The screw actuator that bends a robot's elbow is hinged at its foot on an ear of the upper arm, and this piece links its gear case to that ear. With the hinge pin's axis as datum and z along the screw, the case's end face is at z 28, 101 x 56 mm, its middle 22.5 mm from the screw toward the motor; two 49 mm gear bores open in it, one round the screw and one 45 mm toward the motor; it takes M5 screws at 21.5 mm to each side of the screw both ways, and two more 66.5 mm toward the motor. The screw's end, with an M10 nut, reaches down to z 24.5; the ear is 14 mm wide over its bush, 19 mm in radius, and turns on a 16 mm pin that points toward the motor. The actuator pushes with up to 12.2 kN, outdoors; 20 a year.

The piece is a lid and a hinge in one. An 8 mm plate closes the gear case over its full 101 x 56 mm, and two lugs stand on it for the pin. Milled from one 6061-T6 billet, the thrust crosses no weld or joint between pin and case.

The lugs are 14.4 mm apart, so the ear has 0.2 mm on each side. The plate's face is 20 mm from the pin, 1 mm clear of the ear's round end. Each lug is 9.8 mm thick and 30 mm wide. At 12.2 kN the pin presses with 39 MPa, on the side where the plate backs the lugs. The lugs stand over the open bore round the screw, their ends about 6.3 mm from its edge; with a quarter of the thrust at each end, even a strip of plate no wider than the lug would bend with 184 MPa, under the 240 MPa at which 6061-T6 yields.

A pocket 22 mm wide and 4.5 mm deep makes room for the screw's end and its nut; 3.5 mm of plate remain under it. Six 5.5 mm holes take the case's M5 screws.

The model, in build123d:

```python
"""Ram clevis."""

from build123d import *

def corners(x, y, about=(0, 0)):
    return [(about[0] + i * x, about[1] + j * y) for i in (-1, 1) for j in (-1, 1)]


DOWN = (0, 0, -1)
AFT = (-1, 0, 0)
BASE = (Align.CENTER, Align.CENTER, Align.MIN)
CUT = Mode.SUBTRACT
CLEARANCE = {3: 3.4, 4: 4.5, 5: 5.5, 6: 6.6, 8: 9, 10: 11}
FORK_W = 34
RAM_CENTRES = 45
RAM_CASE = (101, 56)
RAM_CASE_Z = 28
RAM_TIE_SCREWS = corners(21.5, 21.5)
RAM_END_SCREWS = [(66.5, -21.5), (66.5, 21.5)]


def outline(points):
    """A polygon; a third number on a corner is its radius."""
    if sum(a[0] * b[1] - a[1] * b[0] for a, b in zip(points, points[1:] + points[:1])) < 0:
        points = points[::-1]
    with BuildSketch() as sketch:
        with BuildLine():
            Polyline(*[p[:2] for p in points], close=True)
        make_face()
        for x, y, r in (p for p in points if len(p) > 2):
            fillet(sketch.vertices().sort_by_distance((x, y, 0))[0], r)
    return sketch.sketch


def panel(size, r, at=(0, 0)):
    with BuildSketch() as sketch:
        with Locations(at):
            RectangleRounded(size[0], size[1], r) if r else Rectangle(size[0], size[1])
    return sketch.sketch


def slab(sketch, z0, z1, mode=Mode.ADD, plane=Plane.XY):
    extrude(plane.offset(z0) * sketch, z1 - z0, dir=plane.z_dir, mode=mode)


def on(z, spots, place=Location()):
    return [(place * Pos(x, y, z)).position for x, y in spots]


def drill(points, d, depth, way=DOWN):
    with Locations(*[Plane(p, z_dir=way) for p in points]):
        Cylinder(d / 2, depth, align=BASE, mode=CUT)


with BuildPart() as piece:
    slab(panel(RAM_CASE, 7, (RAM_CENTRES / 2, 0)), 20, RAM_CASE_Z)
    for s in (-1, 1):
        slab(outline([(-15, 20), (-15, -15, 14), (15, -15, 14), (15, 20)]), *sorted((s * 7.2, s * FORK_W / 2)), plane=Plane.YZ)
    drill([(FORK_W / 2, 0, 0)], 16, FORK_W, AFT)
    drill([(0, 0, RAM_CASE_Z)], 22, 4.5)
    drill(on(RAM_CASE_Z, RAM_TIE_SCREWS + RAM_END_SCREWS), CLEARANCE[5], 8)

result = piece.part
```
